Lower half of a pen-held rotary tool's housing. It meets the upper half on the spindle's axis plane. x counts from the chuck's tip; sizes in mm.

- Bearing: 12 across, x 28.4 to 32.4, held both ways.
- Spindle: turns on the axis, 7 across ahead of the bearing, 5.8 behind it, 4.5 from x 42.5 to 50.8.
- Motor: 21 across, 18 over its top and bottom flats, x 53 to 78; must not turn or slide.
- Cell: 14.3 x 49.6, centred at x 113.5, 4 below the axis.
- Board: 18 wide, underside 4.2 above the axis; a finger pushes it down.
- Six 2 x 8 screws, heads 3.8 across, at x 47, 84, 143.5 and y ±6.3, ±6.7, ±7.9; 6 mm must reach the upper half.
- USB-C socket: 3.26 high under the board, at the tail (x 149.7).
- Nose ring: 1.5 pitch thread, 12.2 root, 13.1 crest, ahead of x 27.
- Load: 30 N sideways at the tip.
- 200,000 a year; moulds without side slides.

Everything must be laid in and clamped, so the part is an open ABS moulding with 2 mm walls, and its ribs are drafted 0.6 degrees along the pull.

The bearing seat and two motor ribs are 0.04 mm a side smaller than what they hold, so the screws make them grip. The ribs follow the motor's flats and stop it turning; end ribs limit its slide.

Three cross ribs cradle the cell, with about 0.5 mm free at each end for its tabs. Posts on the same ribs rise to 0.1 mm under the board and back it against a hard push.

Screw heads seat 2 mm from the joint, which leaves 6 mm of an 8 mm screw for the other half. A 0.9 mm lip along the rim locates the halves sideways. At the tail a low sill narrows the gap under the socket but stays 0.54 mm clear of it. The nose carries this half's share of the ring's thread.

The part in FreeCAD (millimetres):

```python
"""Lower shell."""

import FreeCAD as App
import Part
from FreeCAD import Vector
from math import radians, tan

LENGTH, SHOULDER_X, NECK_R, BARREL_R, TAIL_R, TAIL_FILLET = 150, 27, 7.9, 13.25, 30, 4.5
NECK = [(32, NECK_R), (36, 8.2), (41, 9.1), (46, 10.6), (51, 12.5), (54.5, BARREL_R)]  # x, radius
HANDLE = [  # x, half width, height, depth, fullness (0.55 is an ellipse)
    (91.4, 13.3, 13.3, 13.3, 0.56),
    (99, 13.8, 13.3, 13.7, 0.64),
    (108, 14.5, 13.3, 14.1, 0.66),
    (118, 14.8, 13.2, 14.2, 0.67),
    (129, 14.3, 12.8, 13.9, 0.7),
    (140, 13.1, 12.2, 13.3, 0.78),
    (LENGTH + 1, 11.5, 11.3, 12.3, 0.83),
]
AXIS_Z = max(row[3] for row in HANDLE)
GROOVES = [(28.8, NECK_R), (31, NECK_R), (55.5, BARREL_R), (HANDLE[0][0], BARREL_R)]  # x, radius
GROOVE_W, GROOVE_DEPTH = 1, 0.35
WALL, RIB, DRAFT, TAIL_DRAFT, PLAY = 2, 1.1, 0.6, 1.5, 0.1
GRIP = 0.04  # a side: the screws draw the shells' seats this tight on bearing and motor
LIP, LIP_FROM, LIP_TO = 0.9, 35, 139  # step along the rims
SIDE_X, SIDE_L, SIDE_Y, SIDE_Z, SIDE_DEPTH = 74.5, 26.5, 11.2, 6.5, 0.3
SCREW_PAIRS = [(47, 6.3, 6.6), (84, 6.7, 9.4), (143.5, 7.9, 7.8)]  # x, y, pilot's depth: before and behind the motor, and in the tail
SCREWS = [(x, side * y) for x, y, _ in SCREW_PAIRS for side in (-1, 1)]
SCREW_SEAT, SCREW_HOLE, SINK_D, SINK_BOSS_D = 2, 2.3, 4.2, 6.4  # for 2 x 8 thread-forming screws
NOSE_X, NOSE_R, NOSE_BORE = 21.6, 6.1, 9.2
NOSE_PITCH, NOSE_THREAD_X, NOSE_CREST = 1.5, 21.85, 6.55  # its flanks draw the shells together as the ring is tightened
BEARING_X = 28.4
BEARING_D = 12
BEARING_W = 4
BEARING_LIP = 1.5  # takes the thrust
MOTOR_X = 53
MOTOR_L = 25
MOTOR_D = 21
MOTOR_FLATS = 18
MOTOR_RIBS = (58, 73)
MOTOR_END_HOLE, AIRWAY = 15, (5, 10.5)  # openings in the motor's ribs, for air to the vents in the upper half
CELL_X = 113.5
CELL_Z = -4
CELL_D = 14.3
CELL_BAY, CELL_STOP_L, CELL_STOP_PITCH = 50.6, 5.5, 3.4
CELL_RIBS = (100, 113, 128)
BOARD_Z = 4.2
BOARD_W = 18
SOCKET_W = 9.3
SOCKET_H = 3.8
PLUG_FLAT_X = 149.7  # a flat on the tail lets a USB-C plug go fully home

ORIGIN, X_AXIS, Y_AXIS, Z_AXIS = Vector(0, 0, 0), Vector(1, 0, 0), Vector(0, 1, 0), Vector(0, 0, 1)


def polygon(points):
    """A closed wire of straight edges."""
    return Part.Wire([Part.makeLine(a, b) for a, b in zip(points, points[1:] + points[:1])])


def turned(outline, arc=360):
    """An outline of (x, radius), revolved about X."""
    return Part.Face(polygon([Vector(x, r, 0) for x, r in outline])).revolve(ORIGIN, X_AXIS, arc)


def sleeve(x0, x1, outer, inner=0, arc=360):
    return turned([(x0, inner), (x1, inner), (x1, outer), (x0, outer)], arc)


def front(inset=0):
    """Half of the nose, neck and barrel, solid, less a skin of inset."""
    neck = [Vector(x, r - inset, 0) for x, r in NECK]
    step_x, end_x = SHOULDER_X + inset, HANDLE[0][0]
    curve = Part.BSplineCurve()
    curve.interpolate(neck, InitialTangent=X_AXIS, FinalTangent=X_AXIS)
    rest = Part.makePolygon([
        neck[-1],
        Vector(end_x, BARREL_R - inset, 0),
        Vector(end_x, 0, 0),
        Vector(NOSE_X, 0, 0),
        Vector(NOSE_X, NOSE_R - inset, 0),
        Vector(step_x, NOSE_R - inset, 0),
        Vector(step_x, NECK_R - inset, 0),
        neck[0],
    ])
    return Part.Face(Part.Wire([curve.toShape()] + rest.Edges)).revolve(ORIGIN, X_AXIS, 180)


def form(inset=0):
    """Half of the whole housing, solid, with its rim on XY, less a skin of inset."""
    sections = []
    for x, half_width, _, depth, fullness in HANDLE:
        width, height = half_width - inset, depth - inset
        poles = [
            Vector(x, width, 0),
            Vector(x, width, fullness * height),
            Vector(x, fullness * width, height),
            Vector(x, -fullness * width, height),
            Vector(x, -width, fullness * height),
            Vector(x, -width, 0),
        ]
        # one smooth curve over the crown, so that the loft has no seam there
        crown = Part.BSplineCurve()
        crown.buildFromPolesMultsKnots(poles, [4, 2, 4], [0.0, 1.0, 2.0], False, 3)
        sections.append(Part.Wire([crown.toShape(), Part.makeLine(poles[-1], poles[0])]))
    loft = Part.makeLoft(sections, True, False, False, 8)

    centre, radius, height = Vector(LENGTH - TAIL_R, 0, 0), TAIL_R - inset, 2 * AXIS_Z
    tail = Part.makeCone(
        radius, radius - height * tan(radians(TAIL_DRAFT)), height, centre, Z_AXIS, 180
    ).rotated(centre, Z_AXIS, -90)
    bar = Part.makeBox(TAIL_R, 40, height, Vector(LENGTH - 2 * TAIL_R, -20, 0))
    handle = tail.fuse(bar).removeSplitter().common(loft)

    end_face = max(handle.Faces, key=lambda face: face.CenterOfMass.x)
    edges = [edge for edge in end_face.Edges if edge.CenterOfMass.z > 0.01]
    return handle.makeFillet(TAIL_FILLET - inset, edges).fuse(front(inset)).removeSplitter()


def nose_thread(half_turn):
    """Half a turn of the right-hand thread on the nose, from +Y over the top."""
    x, root = NOSE_THREAD_X + half_turn * NOSE_PITCH / 2, NOSE_R - 0.1
    path = Part.makeHelix(NOSE_PITCH, NOSE_PITCH / 2, NOSE_R)
    path.Placement = App.Placement(Vector(x, 0, 0), App.Rotation(Vector(1, 1, 1), 120))
    profile = polygon([
        Vector(x - 0.55, root, 0),
        Vector(x + 0.55, root, 0),
        Vector(x + 0.15, NOSE_CREST, 0),
        Vector(x - 0.15, NOSE_CREST, 0),
    ])
    return path.makePipeShell([profile], True, True)


def drafted_block(origin, length, width, height):
    """A block that widens upwards by the draft, with sharp corners."""
    x, y, z = origin
    grow = 2 * height * tan(radians(DRAFT))
    ends = []
    for level, more in ((z, 0), (z + height, grow)):
        dx, dy = (length + more) / 2, (width + more) / 2
        ends.append(polygon([
            Vector(x - dx, y - dy, level),
            Vector(x + dx, y - dy, level),
            Vector(x + dx, y + dy, level),
            Vector(x - dx, y + dy, level),
        ]))
    return Part.makeLoft(ends, True, True)


def rib(x, z=0, width=32):
    """A drafted cross rib whose free edge is at z."""
    return drafted_block((x, 0, z), RIB, width, AXIS_Z - z)


def passage(z, width, height):
    """A drafted opening along the whole housing, with its wide side down at z."""
    top = width / 2 - height * tan(radians(DRAFT))
    outline = polygon([
        Vector(0, -width / 2, z),
        Vector(0, width / 2, z),
        Vector(0, top, z + height),
        Vector(0, -top, z + height),
    ])
    return Part.Face(outline).extrude(Vector(LENGTH, 0, 0))


def screw_bosses(diameter):
    """Each boss is tied to the side wall by a rib; those in the narrow neck join it fully."""
    parts = []
    length = diameter + WALL
    for x, y in SCREWS:
        foot, outwards = Vector(x, y, 0), 90 if y > 0 else -90
        boss = Part.makeCone(diameter / 2, diameter / 2 + AXIS_Z * tan(radians(DRAFT)), AXIS_Z, foot)
        parts.append(boss.rotated(foot, Z_AXIS, outwards))
        middle = y + length / 2 if y > 0 else y - length / 2
        parts.append(
            drafted_block((x, middle, 0), diameter - RIB if x < MOTOR_X else RIB, length, AXIS_Z)
        )
    return parts[0].multiFuse(parts[1:])


def can(x, length, play=0):
    """The motor's can, with its two flats."""
    flats = Part.makeBox(
        length, 2 * MOTOR_D, MOTOR_FLATS + 2 * play, Vector(x, -MOTOR_D, -MOTOR_FLATS / 2 - play)
    )
    return sleeve(x, x + length, MOTOR_D / 2 + play).common(flats)


def rim_block(inset):
    """The housing's outline at the rim, less a skin of inset, as deep as the step."""
    faces = [face for face in form(inset).Faces if face.BoundBox.ZMax < 0.01]
    block = faces[0].extrude(Vector(0, 0, -LIP))
    for face in faces[1:]:
        block = block.fuse(face.extrude(Vector(0, 0, -LIP)))
    return block


def rim_step():
    """The inner part of the rim, which the lower shell raises and the upper one gives up."""
    outer = rim_block(WALL - LIP)
    inner = rim_block(WALL)
    span = Part.makeBox(LIP_TO - LIP_FROM, 40, LIP, Vector(LIP_FROM, -20, -LIP))
    return outer.cut(inner).common(span)


def side_panels():
    x0, x1, floor = SIDE_X - SIDE_L / 2, SIDE_X + SIDE_L / 2, BARREL_R - SIDE_DEPTH
    corner, rise = 1.2, 2.5
    left, right, back = x0 - 0.1 + corner, x1 + 0.1 - corner, SIDE_Y + corner
    profile = Part.Face(polygon([
        Vector(left, back, -1),
        Vector(left, SIDE_Y, -1),
        Vector(left, SIDE_Y, SIDE_Z),
        Vector(left, SIDE_Y - rise * tan(radians(26)), SIDE_Z + rise),
        Vector(left, back, SIDE_Z + rise),
    ]))
    across = Vector(right - left, 0, 0)
    panel = profile.extrude(across).multiFuse([
        profile.revolve(Vector(left, back, 0), Vector(0, 0, -1), 90),
        profile.translated(across).revolve(Vector(right, back, 0), Z_AXIS, 90),
        Part.makeBox(SIDE_L + 0.2, 6 - corner, SIDE_Z + rise + 1, Vector(x0 - 0.1, back, -1)),
    ])
    return panel.fuse(panel.mirror(ORIGIN, Y_AXIS)).common(
        turned([(x0 - 1, BARREL_R + SIDE_DEPTH), (x0 + 1, floor), (x1 - 1, floor), (x1 + 1, BARREL_R + SIDE_DEPTH)])
    )


def half_shell(fittings):
    """What both shells have: wall, grooves, side panels, nose thread, bearing seat and motor cradle."""
    lip_end = BEARING_X + BEARING_W + BEARING_LIP
    inside = (
        rib(MOTOR_RIBS[0])
        .fuse(rib(MOTOR_RIBS[1]))
        .cut(can(MOTOR_X, MOTOR_L, -GRIP))
        .cut(passage(0, *AIRWAY))
        .fuse(rib(MOTOR_X - RIB / 2 - 4 * PLAY))
        .fuse(rib(MOTOR_X + MOTOR_L + RIB / 2 + 4 * PLAY))
        .cut(sleeve(0, LENGTH, MOTOR_END_HOLE / 2))
        .fuse(sleeve(SHOULDER_X, lip_end, NECK_R, arc=180))
        .fuse(fittings)
    )
    part = (
        form()
        .cut(form(WALL).cut(inside))
        .cut(sleeve(NOSE_X, lip_end, NOSE_BORE / 2))
        .cut(sleeve(BEARING_X - 1.5 * PLAY, BEARING_X + BEARING_W, BEARING_D / 2 - GRIP))
    )
    for x, r in GROOVES:
        half = GROOVE_W / 2
        part = part.cut(turned([(x - half - 0.2, r + GROOVE_DEPTH), (x - half + 0.2, r - GROOVE_DEPTH),
                                (x + half - 0.2, r - GROOVE_DEPTH), (x + half + 0.2, r + GROOVE_DEPTH)]))
    part = part.cut(side_panels())
    for half_turn in (1, 3, 5):
        part = part.fuse(nose_thread(half_turn))
    plug_flat = Part.makeBox(5, 60, 60, Vector(PLUG_FLAT_X, -30, -30))
    return part.cut(plug_flat.rotated(Vector(PLUG_FLAT_X, 0, 0), Y_AXIS, -DRAFT))


def screw_sinks():
    top_r = SINK_D / 2 + AXIS_Z * tan(radians(DRAFT))
    return Part.makeCompound(
        [Part.makeCone(SINK_D / 2, top_r, AXIS_Z, Vector(x, y, SCREW_SEAT)) for x, y in SCREWS]
    )


def make_lower_shell():
    """Built like the upper shell, crown up; it is turned over in the product."""
    ribs = []
    for x in CELL_RIBS:
        post = rib(x, PLAY - BOARD_Z, BOARD_W)  # posts that back the board under a hard push
        ribs.append(rib(x).fuse(post))
    cradle = ribs[0].multiFuse(ribs[1:])
    cell_z = -CELL_Z - 2 * PLAY
    cradle = cradle.cut(passage(cell_z - 10, CELL_D + 6 * PLAY, 10)).cut(
        Part.makeCylinder(CELL_D / 2 + 2 * PLAY, LENGTH, Vector(LENGTH, 0, cell_z), Vector(-1, 0, 0))
    )

    fittings = cradle
    for end in (-1, 1):  # the cell's end stops stand edge on
        for side in (-1, 1):
            x = CELL_X + end * (CELL_BAY + CELL_STOP_L) / 2
            y = side * CELL_STOP_PITCH / 2
            fittings = fittings.fuse(drafted_block((x, y, 2.5 - CELL_Z), CELL_STOP_L, RIB, AXIS_Z))
    fittings = fittings.fuse(screw_bosses(SINK_BOSS_D))
    for x, y in SCREWS[-2:]:  # the rear bosses join the tail fully
        fittings = fittings.fuse(
            drafted_block((x + SINK_BOSS_D / 2, y, 0), SINK_BOSS_D, SINK_BOSS_D - 2, AXIS_Z)
        )

    below_rim = Part.makeBox(2 * LENGTH, 40, BOARD_Z, Vector(-LENGTH, -20, -BOARD_Z))
    sill_l, sill_w = WALL - 6 * PLAY, SOCKET_W - PLAY
    sill = Part.makeBox(  # sill under the socket
        sill_l,
        sill_w,
        BOARD_Z - SOCKET_H,
        Vector(LENGTH - WALL / 2 - PLAY - sill_l / 2, -sill_w / 2, SOCKET_H - BOARD_Z),
    )
    holes = Part.makeCompound(
        [Part.makeCylinder(SCREW_HOLE / 2, 2 * AXIS_Z, Vector(x, y, -AXIS_Z)) for x, y in SCREWS]
    )
    return (
        half_shell(fittings)
        .fuse(cradle.common(below_rim))
        .fuse(rim_step())
        .fuse(sill)
        .cut(screw_sinks())
        .cut(holes)
        .removeSplitter()
    )


result = make_lower_shell()
Part.show(result)
```
